- Job: window and lens for a robot's presence sensor, which detects body heat. It also locates the sensor.
- Datum: axis of a hole in the chest, which widens backward at 0.75° a side from 12.1 to 12.5 mm across, and the faces of two posts behind it, 9.5 mm to either side, drilled for 2.2 mm screws.
- Chest surface: slopes back, about 14 mm in front of the posts at the hole's lower edge and 4 mm at its upper edge.
- Sensor: a can 8.2 mm across and 4.5 high, with a flange 9.2 x 0.4 mm and an index tab 0.8 mm wide. The sensing element lies just behind its front.
- A flat bar, screwed to the same posts, presses on the sensor's back and on this part.
- It must see people across a room in several directions.
- Indoors, touched by hand.
- 10,000 a year.

Body heat is long-wave infrared, which most clear plastics block. Thin polyethylene passes it, so I mould the dome in HDPE with a front only 0.9 mm thick.

Seven small lenses bulge 0.3 mm inward, one in the middle and six round it, 2.6 mm away. Each looks in its own direction. With an inner radius of 5 mm for all, an outer one of 16.5 and an index of about 1.5, the focal length is 1 / (0.5 x (1/5 + 1/16.5)) = 7.7 mm. The element lies about 7.9 mm behind the middle lens and the two beside it, but 6.3 mm behind the upper two and 9.4 mm behind the lower two. It also lies 28 to 40° off the lenses' axes, which run to the centre of the dome's ball, and this shortens their focus. So with 5 mm for all, the lower two would smear a person 4 m away to about twice his width. The inner radius is therefore 4.3 mm for the upper two, 6.2 mm for the middle three and 8.4 mm for the lower two. For light this far off the axis, the factor 0.5 grows to 0.54, 0.57 and 0.59 sideways, so they focus 6.3, 7.9 and 9.4 mm behind them. That brings the sideways focus onto the element; up and down the picture stays blurred, which matters little with people who stand.

The outside is part of a ball centred 9 mm below the hole's axis, so it follows the chest's slope. The body widens backward with the hole, from 11.9 to 12.3 mm across, and is 0.1 mm a side smaller.

A flange 1 mm thick lies on the posts, with holes for their screws. At the back, a counterbore takes the can's flange and a notch its tab, so bar and posts clamp dome and sensor together. The counterbore is 0.3 mm deep. At 0.4 mm, just the flange's thickness, the bar might not press on the sensor; now the flange stands out by 0.1 mm, and the bar bends over it as its screws are tightened.

The part in FreeCAD (millimetres):

```python
"""Sensor dome. Lens of the presence sensor, and seat of its TO-5 can: the flange lies in a counterbore, the tab in a notch.
The axis of the chest's hole is z, which points out of the chest; y is up. The posts' faces lie at z = 42."""

import math
import FreeCAD as App
import Part
from FreeCAD import Vector

DRAFT, CORE_DRAFT = 2, 0.75  # outer faces; ribs, bosses and seats
CLEAR_D = 2.4
DOME_Y, DOME_D, DOME_BACK, DOME_BALL = 114, 12, 41, (105, 40, 16.5)  # height of the chest's hole above the robot's hips, its diameter at z = 60, and the dome's back; the dome's front is part of a ball (height above the hips, z, radius)
PIR_D = 8.2
PIR_FLANGE = (9.2, 0.4)
PIR_PROUD = 0.1  # the can's flange stands out of its counterbore so far, so that the bar presses on it
PIR_TAB = 0.8
DOME_WALL, DOME_FLANGE = 0.9, 1  # polythene this thin lets body heat through
FACET_PITCH, FACET_RISE = 2.6, 0.3  # seven lenses inside the dome: their pitch and bulge
FACET_R = {1: 4.3, 0: 6.2, -1: 8.4}  # inner radius of the upper two, the middle three and the lower two, whose distances from the element differ
BAR_SCREWS = [(-9.5, 0), (9.5, 0)]
BAR_R = 3.5


def belt(circles, inset=0.0, z=0.0):
    """The wire of a belt drawn round circles (x, y, radius), moved in by inset."""
    rims = [(Vector(x, y, z), r - inset) for x, y, r in circles]
    turns = []
    for (a, ra), (b, rb) in zip(rims, rims[1:] + rims[:1]):
        turns.append(math.atan2(b.y - a.y, b.x - a.x) - math.acos((ra - rb) / (b - a).Length))
    edges = []
    for k, (centre, r) in enumerate(rims):
        next_centre, next_r = rims[(k + 1) % len(rims)]
        normal = Vector(math.cos(turns[k]), math.sin(turns[k]), 0)
        start = math.degrees(turns[k - 1])
        sweep = (math.degrees(turns[k]) - start) % 360
        edges.append(Part.makeCircle(r, centre, Vector(0, 0, 1), start, start + sweep))
        edges.append(Part.makeLine(centre + normal * r, next_centre + normal * next_r))
    return Part.Wire(edges)


def oblong(x0, x1, y0, y1, r):
    """The outline of a rectangle with round corners."""
    return [(x1 - r, y1 - r, r), (x0 + r, y1 - r, r), (x0 + r, y0 + r, r), (x1 - r, y0 + r, r)]


def centred(w, h, r, x=0, y=0):
    return oblong(x - w / 2, x + w / 2, y - h / 2, y + h / 2, r)


def pad(outline, z0, z1):
    """An outline at z0, drawn up to z1 with draft."""
    inset = (z1 - z0) * math.tan(math.radians(DRAFT))
    return Part.makeLoft([belt(outline, 0, z0), belt(outline, inset, z1)], True, True)


PIN_TAPER = math.tan(math.radians(CORE_DRAFT))


def boss(d, z0, z1):
    """A round boss on the z axis that is d across at its free end z0, and widens down to z1."""
    return Part.makeCone(d / 2 + (z0 - z1) * PIN_TAPER, d / 2, z0 - z1, Vector(0, 0, z1))


(y, z, r), seat, (flange, flange_t) = DOME_BALL, PIR_D / 2 + 0.15, PIR_FLANGE
centre, inside = Vector(0, y - DOME_Y, z), r - DOME_WALL
spots = [(0, 0)]
for k in range(6):
    angle = math.radians(60 * k)
    spots.append((FACET_PITCH * math.cos(angle), FACET_PITCH * math.sin(angle)))
facets = []
for spot_x, spot_y in spots:
    u, v = spot_x, spot_y + DOME_Y - y
    way = Vector(u, v, (inside ** 2 - u * u - v * v) ** 0.5) * (1 / inside)
    radius = FACET_R[round(spot_y / FACET_PITCH)]
    facets.append(Part.makeSphere(radius, centre + way * (inside - FACET_RISE + radius), Vector(1, 0, 0)))

dome = boss(DOME_D - 0.2, 60, DOME_BACK).common(Part.makeSphere(r, centre, Vector(-1, 0, 0)))
dome = dome.fuse(pad([(*at, BAR_R) for at in BAR_SCREWS], DOME_BACK, DOME_BACK + DOME_FLANGE)).removeSplitter()

cavity = Part.makeCone(seat + 0.05, seat - 0.2, 60 - DOME_BACK, Vector(0, 0, DOME_BACK))
cavity = cavity.common(Part.makeSphere(inside, centre, Vector(-1, 0, 0))).cut(facets)
dome = dome.cut(cavity)

seat_z = DOME_BACK + flange_t - PIR_PROUD
dome = dome.cut(boss(flange + 0.3, seat_z, DOME_BACK - 1))
dome = dome.cut(pad(centred(2 * PIR_TAB + 0.5, PIR_TAB + 0.3, 0.2, flange / 2), DOME_BACK - 1, seat_z))
for at in BAR_SCREWS:
    dome = dome.cut(Part.makeCylinder(CLEAR_D / 2, DOME_FLANGE, Vector(*at, DOME_BACK)))

result = dome.removeSplitter()
Part.show(result)
```
